Drips must stay out of the electronics on a knee brace's thigh, 50 a year. With the origin at the middle of the electronics room on the housing's underside (x forward, y up, z off the leg), it slides down between rails 80 mm apart about x 4.5, behind 3 mm lips at z 3.2, onto M3 threads at x −26.5 and 35.5, y 76. It holds a 49 × 46 mm board, with a sounder that must be heard, screwed at (−25.5, −29.5), (−25.5, −1.5), (−5.5, −29.8) and (16.5, 2.8), a motion sensor screwed at (−5.7, 1.5) and (9.7, 1.5), a 52 × 34 × 10 mm cell, a 40 × 30 × 11 mm drip-proof stimulator at y 70 with its keys in reach, and a switch needing 13.5 × 8.5 mm; leads leave at z 11.9, downward from x 1 to 15.5 and forward from y −22.5 to −2.3, and a lid, on a gasket squeezed to 1 mm and with a lip that reaches 1.2 mm into the room, takes M3 screws at x ±25.5, y −48, 6 and 60, within z 30.

Posts, fences and notches of this sort cost nothing extra in a print, so the case is PLA, printed on its floor with a support only in the switch's cut-out.

The drip-proof stimulator lies in its own bay above the closed room, which measures 63 × 108 mm outside and has 2 mm walls. Its top wall has no opening, so water running down finds none while the wearer stands. When he or she sits, the front wall faces up, and only the soft strip in its notch keeps drips out: try the case under drips in that position too before a brace is worn. The switch's cut-out and a 2 mm drain are in the lower wall.

Three pairs of tabs, 2.8 mm thick and 79.4 mm wide, run behind the rails' lips with 0.4 mm to spare. Two countersunk screws then fix the case.

Board posts are 5.4 mm high, so part of the sensor fits beneath the board on posts of 1.6 mm. Low fences locate the cell.

Each group of leads leaves through a notch open at the top, between cheeks that hold a soft strip. Leads can be laid in with their plugs on. Six bosses take inserts for the lid.

CAD program (CadQuery, mm):

```python
"""Case."""

import cadquery as cq

PLAY = 0.3


class Screw:
    """An ISO 10642 countersunk screw in a heat-set insert."""

    def __init__(self, d, clear, head_d):
        self.d = d
        self.clear = clear
        self.head_d = head_d

    @property
    def insert_d(self):
        return self.d + 1


RAIL_SPAN = 88
RAIL_T = 4
M3 = Screw(d=3, clear=3.4, head_d=6.72)
INSERT_HOLE_L = 7
TAPPING_PILOT = 1.8
CASE_SHIFT = 4.5
CASE_W, CASE_L, CASE_H, CASE_R, CASE_WALL, CASE_FLOOR = 63, 108, 15, 5, 2, 2.8
LID_LIP = 2.2
LID_SCREW_SPAN = 51
LID_SCREW_ROWS = (-48, 6, 60)
LID_BOSS = 8
GASKET_GAP = 1
TAB_SPAN, TAB_L, TABS_Y = RAIL_SPAN - 2 * RAIL_T - 2 * PLAY, 20, (-44, 32, 76)
CASE_SCREW_SPAN = 62
FENCE_T, FENCE_H, POST_D, POST_H, PILOT_SKIN = 1.6, 3, 5, 5.4, 0.8
STIMULATOR = (40, 30, 11)
STIMULATOR_Y = 70
CELL, CELL_AT, CELL_PLAY = (52, 34, 10), (-2.5, 34.2), 0.8  # 103450 pouch cell with its protection board
CELL_FENCE_SPAN, CELL_FENCE_L = 40, 8  # one on each side of the thigh's sensor
IMU_HOLES = ((5.5, -7.7), (5.5, 7.7))
IMU_AT, IMU_POST_H = (2, 7), 1.6  # the thigh's lies across the case, half under the board
SWITCH_AT = (-13.5, 9)
SWITCH_BODY = (13.5, 8.5, 9)
GROMMET_H, GROMMET_MARGIN, GROMMET_LAP, CHEEK_T, DRAIN_D = 8, 5, 1.5, 1.2, 2
BOARD_W = 49
BOARD_L = 46
BOARD_R = 1
BOARD_AT = (-4.5, -17)
SWITCH_NOTCH = (23.5, 6.5)
BOARD_HOLES = [(-21, -12.5), (-21, 15.5), (-1, -12.8), (21, 19.8)]
PAD_PITCH = 4
SOCKETS = {"cell": (12.5, BOARD_L / 2), "thigh sensor": (-11.3, BOARD_L / 2), "switch": (-7.5, SWITCH_NOTCH[1] - BOARD_L / 2),
           "calf sensor": (5.5, -BOARD_L / 2), "pads": (18, -BOARD_L / 2),
           "stimulator": (BOARD_W / 2, -5.5), "muscle": (BOARD_W / 2, 4.5), "power": (BOARD_W / 2, 12.7)}
SENSOR_CABLE_D = 3
SIGNAL_LEAD_D = 2
PAD_LEAD_D = 1.6


def on_board(x, y):
    return x + BOARD_AT[0], y + BOARD_AT[1]


CASE_SCREWS = [(CASE_SHIFT + side * CASE_SCREW_SPAN / 2, TABS_Y[-1]) for side in (-1, 1)]
LID_SCREWS = [(side * LID_SCREW_SPAN / 2, y) for side in (-1, 1) for y in LID_SCREW_ROWS]
BOARD_POSTS = [on_board(*hole) for hole in BOARD_HOLES]
IMU_POSTS = [(IMU_AT[0] + y, IMU_AT[1] - x) for x, y in IMU_HOLES]
FOOT_WALL = cq.Plane(origin=(0, CASE_WALL - CASE_L / 2, 0), xDir=(1, 0, 0), normal=(0, -1, 0))
SIDE_WALL = cq.Plane(origin=(CASE_W / 2 - CASE_WALL, 0, 0), xDir=(0, 1, 0), normal=(1, 0, 0))
FOOT_LEADS = [(on_board(*SOCKETS["calf sensor"])[0], SENSOR_CABLE_D), *[(on_board(*SOCKETS["pads"])[0] + i * PAD_PITCH / 2, PAD_LEAD_D) for i in (-1, 1)]]
SIDE_WAYS = {"stimulator": ("stimulator", 0), "muscle": ("muscle", 0), "charger": ("power", -PAD_PITCH / 2), "stimulator's supply": ("power", PAD_PITCH / 2)}
SIDE_LEADS = [(on_board(*SOCKETS[socket])[1] + aside, SIGNAL_LEAD_D) for socket, aside in SIDE_WAYS.values()]


def case_room():
    """The inside of the case, between four of the bosses for the lid's screws."""
    bosses = cq.Workplane("XY").pushPoints(LID_SCREWS).rect(LID_BOSS, LID_BOSS).extrude(2 * CASE_H)
    return (
        cq.Workplane("XY", origin=(0, 0, CASE_FLOOR))
        .rect(CASE_W - 2 * CASE_WALL, CASE_L - 2 * CASE_WALL)
        .extrude(CASE_H)
        .cut(bosses)
        .edges("|Z")
        .fillet(BOARD_R)
    )


def grommet_outline(wall, leads, margin=0, height=GROMMET_H, top=CASE_H, offset=0):
    """A strip that hangs from the top of a wall and spans these leads."""
    first, last = leads[0][0], leads[-1][0]
    return (
        cq.Workplane(wall)
        .workplane(offset=offset)
        .moveTo((first + last) / 2, top - height / 2)
        .rect(last - first + 2 * (GROMMET_MARGIN + margin), height)
    )


bay_w, bay_l = (size + 2 * (PLAY + FENCE_T) for size in STIMULATOR[:2])
cell_w, cell_l = (size + 2 * CELL_PLAY for size in CELL[:2])

# Floor, with a bay for the stimulator and three pairs of tabs that run behind the rails' lips and back the rails against a knock
tabs = (
    cq.Workplane("XY")
    .pushPoints([(CASE_SHIFT, y) for y in TABS_Y])
    .rect(TAB_SPAN, TAB_L)
    .extrude(CASE_FLOOR)
    .edges("|Z")
    .fillet(2)
)
bay = (
    cq.Workplane("XY", origin=(0, bay_l / 2, 0))
    .rect(bay_w, STIMULATOR_Y, centered=(True, False))
    .extrude(CASE_FLOOR)
    .edges("|Z")
    .fillet(FENCE_T)
)
case = (
    cq.Workplane("XY")
    .rect(CASE_W, TABS_Y[-1], centered=(True, False))
    .extrude(CASE_FLOOR)
    .union(bay)
    .union(tabs)
)

# Walls, which run on beside the stimulator as two bosses
walls = (
    cq.Workplane("XY", origin=(0, -CASE_L / 2, 0))
    .rect(CASE_W, CASE_L + LID_SCREW_ROWS[-1] + LID_SCREW_ROWS[0], centered=(True, False))
    .extrude(CASE_H)
    .edges("|Z")
    .fillet(CASE_R)
)
bay_room = (
    cq.Workplane("XY", origin=(0, CASE_L / 2, CASE_FLOOR))
    .rect(bay_w - 2 * FENCE_T, bay_l, centered=(True, False))
    .extrude(CASE_H)
)
case = case.union(walls).cut(case_room()).cut(bay_room)

# Fences round the stimulator, and below and beside the cell
stimulator_room = (
    cq.Workplane("XY", origin=(0, STIMULATOR_Y, CASE_FLOOR))
    .rect(bay_w - 2 * FENCE_T, bay_l - 2 * FENCE_T)
    .extrude(FENCE_H)
)
stimulator_fence = (
    cq.Workplane("XY", origin=(0, STIMULATOR_Y, CASE_FLOOR))
    .rect(bay_w, bay_l)
    .extrude(FENCE_H)
    .edges("|Z")
    .fillet(FENCE_T)
    .cut(stimulator_room)
)
side_fence = (
    cq.Workplane("XY", origin=(CELL_AT[0] + (cell_w + FENCE_T) / 2, CELL_AT[1], CASE_FLOOR))
    .rect(FENCE_T, CELL[1] / 2)
    .extrude(FENCE_H)
)
low_fences = (
    cq.Workplane("XY", origin=(CELL_AT[0], CELL_AT[1] - (cell_l + FENCE_T) / 2, CASE_FLOOR))
    .pushPoints([(-CELL_FENCE_SPAN / 2, 0), (CELL_FENCE_SPAN / 2, 0)])
    .rect(CELL_FENCE_L, FENCE_T)
    .extrude(FENCE_H)
)
case = case.union(stimulator_fence).union(side_fence).union(low_fences)

# Posts for the board, with blind holes, and for the thigh's sensor, whose screws plug theirs
for posts, height, skin in ((BOARD_POSTS, POST_H, PILOT_SKIN), (IMU_POSTS, IMU_POST_H, 0)):
    pillars = cq.Workplane("XY", origin=(0, 0, CASE_FLOOR)).pushPoints(posts).circle(POST_D / 2).extrude(height)
    pilots = (
        cq.Workplane("XY", origin=(0, 0, skin))
        .pushPoints(posts)
        .circle(TAPPING_PILOT / 2)
        .extrude(CASE_FLOOR + height - skin)
    )
    case = case.union(pillars).cut(pilots)

# A notch for each grommet, which slides down between two cheeks; the inner cheek stops under the lid's lip
for wall, leads in ((FOOT_WALL, FOOT_LEADS), (SIDE_WALL, SIDE_LEADS)):
    outer_cheek = grommet_outline(wall, leads, CHEEK_T, CASE_H).extrude(CASE_WALL + CHEEK_T)
    inner_cheek = grommet_outline(
        wall, leads, CHEEK_T, CASE_H - CASE_FLOOR, top=CASE_H + GASKET_GAP - LID_LIP - PLAY
    ).extrude(-CHEEK_T)
    slot = grommet_outline(wall, leads).extrude(CASE_WALL)
    window = grommet_outline(
        wall, leads, -GROMMET_LAP, GROMMET_H - GROMMET_LAP, offset=-CHEEK_T
    ).extrude(CASE_WALL + 2 * CHEEK_T)
    case = case.union(outer_cheek).union(inner_cheek).cut(slot).cut(window)

# The switch's cut-out and a hole that drains the case and lets the sounder out, both facing down
switch = (
    cq.Workplane(FOOT_WALL)
    .moveTo(*SWITCH_AT)
    .rect(SWITCH_BODY[0] + PLAY, SWITCH_BODY[1] + PLAY)
    .extrude(CASE_WALL + CHEEK_T, both=True)
)
drain = (
    cq.Workplane(FOOT_WALL)
    .moveTo(FOOT_LEADS[1][0], CASE_FLOOR + DRAIN_D / 2 + PLAY)
    .circle(DRAIN_D / 2)
    .extrude(CASE_WALL + CHEEK_T, both=True)
)
case = case.cut(switch).cut(drain)

case = (
    case.copyWorkplane(cq.Workplane("XY", origin=(0, 0, CASE_H)))
    .pushPoints(LID_SCREWS)
    .hole(M3.insert_d, INSERT_HOLE_L)
)
case = (
    case.copyWorkplane(cq.Workplane("XY", origin=(0, 0, CASE_FLOOR)))
    .pushPoints(CASE_SCREWS)
    .cskHole(M3.clear, M3.head_d, 90)
)

result = case
```
